Two inductive switches on a driverless truck look along a steel plate rather than through it, and each needs a holder.

- Switch: M12 x 1 body, 50 mm long, 35 g, with a thin nut 18 mm across flats.
- Its axis runs parallel to the plate, 16 mm from the surface.
- The gap to its target is 2 to 2.5 mm out of a 4 mm range; it is set at assembly and must stay set under vibration.
- The plates are 5 and 15 mm thick, of weldable steel, and painted after welding.
- One design for both places; 300 a year.

Setting the gap is the main job, so the holder itself is the adjusting thread. The switch screws through a tapped M12 x 1 hole and is locked by its one nut. In 6 mm of S235 that gives six turns of thread, ample for 35 g.

The blank is 30 mm wide and laser-cut. Its straight edge lies 16 mm from the hole and is welded to the plate on edge, which sets the switch's distance without a jig dimension. The nut's corners reach 10.4 mm from the axis, so it turns freely 5.6 mm off the plate.

The two far corners are rounded to 8 mm, since hands and cables pass there. A bent angle with slots would also adjust, but it would need two more screws and could slip sideways.

CAD program (CadQuery, mm):

```python
"""Switch lug. Holds an M12 switch beside a plate. Origin on the switch's axis; its foot lies toward +X."""

import cadquery as cq

SWITCH_LUG, SWITCH_LUG_T, SWITCH_REACH = 30, 6, 16

r = SWITCH_LUG / 2
lug = (
    cq.Workplane("XY")
    .box(r + SWITCH_REACH, SWITCH_LUG, SWITCH_LUG_T, centered=(False, True, False))
    .translate((-r, 0, 0))
    .edges("|Z and <X")
    .fillet(8)
    .cut(cq.Workplane("XY").circle(12 / 2).extrude(SWITCH_LUG_T))
)

result = lug
```
